Four of these hang the liquid tank of a crop-spraying drone from its landing legs.

- The leg is a round 20 mm tube that leans 22.5° from upright, its foot away from the tank. Take a point on its axis as datum.
- The tank's fixing point is 41 mm inboard of the datum and 18 mm below it. It is a level face 24 mm across, with an M5 thread 11 mm deep.
- The tank's rim runs outward from there, 2 mm lower. Nothing may reach below the level face.
- In a hard landing the tank pulls down on each fixing point with 115 N.
- The leg is slid through during assembly and gripped afterwards. It must not be drilled here.
- Expect sun, spilled farm chemicals and vibration.
- 800 a year.

Gripping an undrilled tube calls for a slit collar, and reaching a level face from a leaning leg calls for an angled lug. Moulding gives both in one piece. Glass-filled nylon is stiff enough and doesn't corrode.

The collar is 30 mm long. Its bore is moulded at about 19.4 mm with draft, then reamed to 20 mm so that it grips along its whole length. Two M3 screws, 14 mm apart, close the 3.5 mm slit.

The lug is a channel at most 17 mm wide, with a 4 mm floor and walls up to 22 mm high. Draft thins the walls from 2.9 mm at the floor beside the collar to 2.2 mm at the top of the far end. Its open top admits the M5 screw's 9.5 mm head and a key. Beyond the collar, 115 N at about 27 mm makes 3 N m, or about 6 MPa in the channel. The underside is cut level with the tank's face, so the lug lies flat on it.

The model, in FreeCAD:

```python
"""Tank clamp."""

import math
import FreeCAD as App
import Part
from FreeCAD import Vector

SIDES = (1, -1)
CLEAR = {3: 3.4, 4: 4.5, 5: 5.5}  # clearance holes, ISO 273 medium


def sin(a):
    return math.sin(math.radians(a))


def cos(a):
    return math.cos(math.radians(a))


def tan(a):
    return math.tan(math.radians(a))


X, Y, Z = Vector(1, 0, 0), Vector(0, 1, 0), Vector(0, 0, 1)

TUBE_D = 20
SKID_Y = 303
CAP_D = 32
SKID_Z = CAP_D / 2
LEG_X, LEG_TILT = 70, 22.5
COLLAR_Z, COLLAR_D, COLLAR_L, COLLAR_SLIT, COLLAR_DRAFT = 325, 27, 30, 3.5, 0.6
COLLAR_AT = (COLLAR_Z - SKID_Z) / cos(LEG_TILT)
COLLAR_CORE, COLLAR_LEAD = 19.4, 0.5  # moulded bore, reamed to the leg
COLLAR_EAR, COLLAR_EAR_T, COLLAR_EAR_LEAN, COLLAR_SCREW = 21.5, 10.6, 4, (17, 7)
LUG_W, LUG_H, LUG_FLOOR, LUG_WALL = 17, 22, 4, 3
TANK_TOP = 305
BUNG_PROUD = 2
HANGERS = [(a * LEG_X, b * 134) for b in SIDES for a in SIDES]
LUG_REACH = SKID_Y - COLLAR_AT * sin(LEG_TILT) - HANGERS[0][1]
LUG_SEAT = App.Placement(Vector(), App.Rotation(X, -LEG_TILT)) * App.Placement(
    Vector(0, -LUG_REACH, TANK_TOP + BUNG_PROUD - COLLAR_Z), App.Rotation())
EAR_END = App.Placement(Vector(0, COLLAR_EAR, 0), App.Rotation(X, COLLAR_EAR_LEAN - 90))
FOOT = Vector(0, 0, -COLLAR_L / 2)


def above(place):
    """A large block standing on the XY plane of a placement."""
    return Part.makeBox(200, 200, 200, Vector(-100, -100, 0)).transformed(place.toMatrix())


def drafted_bar(width, y0, y1, height, draft):
    """A bar along Y from the collar's foot up, its sides drafted inwards."""
    low, top = width / 2, width / 2 - height * tan(draft)
    z0, z1 = FOOT.z, FOOT.z + height
    profile = Part.makePolygon([
        Vector(-low, y0, z0), Vector(low, y0, z0),
        Vector(top, y0, z1), Vector(-top, y0, z1), Vector(-low, y0, z0)])
    return Part.Face(profile).extrude(Vector(0, y1 - y0, 0))


def drafted_collar():
    """The collar with its ears, the inner corners between them rounded by the draft."""
    r, w, end = COLLAR_D / 2, COLLAR_EAR_T / 2, COLLAR_EAR + 3
    d = COLLAR_L * tan(COLLAR_DRAFT)
    y = math.sqrt(r**2 - w**2)
    a = math.degrees(math.atan2(y, w))
    z0, z1 = FOOT.z, FOOT.z + COLLAR_L

    # foot: corners between collar and ears, ends of the ears
    corner_r, corner_l = Vector(w, y, z0), Vector(-w, y, z0)
    end_r, end_l = Vector(w, end, z0), Vector(-w, end, z0)
    # top: each corner has become an arc from the collar to the ear
    round_r = Vector((r - d) * cos(a), (r - d) * sin(a), z1)
    round_l = Vector(-round_r.x, round_r.y, z1)
    mid_r = Vector(w - d * cos(a / 2), y - d * sin(a / 2), z1)
    mid_l = Vector(-mid_r.x, mid_r.y, z1)
    ear_r, ear_l = Vector(w - d, y, z1), Vector(d - w, y, z1)
    top_r, top_l = Vector(w - d, end, z1), Vector(d - w, end, z1)

    foot = Part.Wire([
        Part.Arc(corner_l, Vector(0, -r, z0), corner_r).toShape(),
        Part.LineSegment(corner_r, end_r).toShape(),
        Part.LineSegment(end_r, end_l).toShape(),
        Part.LineSegment(end_l, corner_l).toShape()])
    top = Part.Wire([
        Part.Arc(round_l, Vector(0, d - r, z1), round_r).toShape(),
        Part.Arc(round_r, mid_r, ear_r).toShape(),
        Part.LineSegment(ear_r, top_r).toShape(),
        Part.LineSegment(top_r, top_l).toShape(),
        Part.LineSegment(top_l, ear_l).toShape(),
        Part.Arc(ear_l, mid_l, round_l).toShape()])
    faces = [
        Part.Face(foot),
        Part.Face(top),
        Part.LineSegment(corner_l, round_l).toShape().revolve(Vector(), Z, 180 + 2 * a),
        Part.LineSegment(corner_r, ear_r).toShape().revolve(corner_r, Z, a),
        Part.LineSegment(corner_l, round_l).toShape().revolve(corner_l, Z, a),
        Part.Face(Part.makePolygon([corner_r, end_r, top_r, ear_r, corner_r])),
        Part.Face(Part.makePolygon([end_r, end_l, top_l, top_r, end_r])),
        Part.Face(Part.makePolygon([end_l, corner_l, ear_l, top_l, end_l]))]
    return Part.makeSolid(Part.makeShell(faces)).cut(above(EAR_END))


def collar_room():
    """The collar's bore and slit."""
    r = COLLAR_CORE / 2
    core = Part.makeCone(r, r - COLLAR_L * tan(COLLAR_DRAFT), COLLAR_L, FOOT).rotated(Vector(), Z, 90)
    slit = drafted_bar(COLLAR_SLIT, -3, COLLAR_EAR + 3, COLLAR_L, COLLAR_DRAFT)
    return core.fuse(slit)


def tank_clamp_moulding():
    """A slit collar on the leg (Z) with a level, channel-shaped lug that lies on the tank's fixing point."""
    far = LUG_REACH + 30
    channel = drafted_bar(LUG_W - 2 * LUG_WALL, -far - 1, 1, 2 * COLLAR_L, -COLLAR_DRAFT)
    channel = channel.common(above(LUG_SEAT * App.Placement(Vector(0, 0, LUG_FLOOR), App.Rotation())))

    lug = drafted_bar(LUG_W, -far, 0, 2 * COLLAR_L, COLLAR_DRAFT).cut(channel)
    lug = lug.cut(above(LUG_SEAT * App.Placement(Vector(0, 0, LUG_H), App.Rotation())))
    lug = lug.cut(above(LUG_SEAT * App.Placement(Vector(0, -LUG_W / 2, 0), App.Rotation(X, 90))))

    clamp = drafted_collar().fuse(lug).removeSplitter()
    return clamp.cut(collar_room()).common(above(LUG_SEAT))


clamp = tank_clamp_moulding()
bore = Part.makeCylinder(TUBE_D / 2, COLLAR_L, FOOT).rotated(Vector(), Z, 90)
clamp = clamp.cut(bore)
lead = Part.makeCone(TUBE_D / 2 + COLLAR_LEAD, TUBE_D / 2, COLLAR_LEAD, FOOT).rotated(Vector(), Z, 90)
clamp = clamp.cut(lead)
clamp = clamp.cut(Part.makeCylinder(CLEAR[5] / 2, LUG_FLOOR).transformed(LUG_SEAT.toMatrix()))
for s in SIDES:
    start = Vector(-COLLAR_EAR_T / 2, COLLAR_SCREW[0], s * COLLAR_SCREW[1])
    clamp = clamp.cut(Part.makeCylinder(CLEAR[3] / 2, COLLAR_EAR_T, start, X))

result = clamp.removeSplitter()
Part.show(result)
```
